Each front leg of a grill cart ends in a piece that bolts to the steel bowl above it. Design that piece. The datum is the centre of the leg's top end; y points to the rear.

- The leg is a 40 mm round tube, cut level at the top and welded on from below. It leans 9.5 degrees, going forward as it goes down.
- The bowl's floor is flat here and lies 2.5 mm above the leg's end.
- Two M5 studs point down out of the bowl at y 36 and y 58, on the centre line. Each has a weld flange 6.5 across and 1 high at its root. Their nuts have flanges 11.8 across.
- The load is 190 N down into the leg. When the cart's front is lifted, 15 N of leg and foot hangs from the studs.
- It stands outdoors beneath a hot bowl.
- 120,000 a year.

The weight passes straight from the bowl into the tube, so the piece only has to spread the tube's edge and reach back to the studs. A flat blank does both; nothing calls for a fold. It is 2.5 mm steel, which fills the space between leg and bowl.

Round the tube it is 52 mm wide, which leaves at least 5 mm all round for the weld. Behind that it narrows to 24 mm at its end, 11 mm past the second stud. The leg leans away from the studs, so a socket reaches both nuts.

The holes are 8 mm. They clear the studs' 6.5 mm weld flanges by 0.75 mm all round, so the plate lies flat on the bowl and forgives a welded leg set that is slightly out. The nuts' flanges still cover them.

Hanging, 15 N × 36 mm on the 35 mm of width left beside the first hole gives 15 MPa.

At 120,000 a year a compound die cuts outline and holes in one stroke. The plate is tumbled, welded on and powder-coated with the legs.

The model, in CadQuery:

```python
"""Front plate."""

import cadquery as cq

PLATE_T = 2.5
FRONT_STUDS = (36, 58)
STUD_HOLE = 8

FRONT_PLATE = [(-26, -26), (26, -26), (26, 20), (12, FRONT_STUDS[1] + 11), (-12, FRONT_STUDS[1] + 11), (-26, 20)]

plate = (
    cq.Workplane("XY")
    .polyline(FRONT_PLATE)
    .close()
    .extrude(PLATE_T)
    .edges("|Z and (not <Y) and (not >Y)")
    .fillet(20)
    .edges("|Z and <Y")
    .fillet(22)
    .edges("|Z and >Y")
    .fillet(8)
    .faces(">Z")
    .workplane(origin=(0, 0, 0))
    .pushPoints([(0, y) for y in FRONT_STUDS])
    .hole(STUD_HOLE)
)

result = plate
```
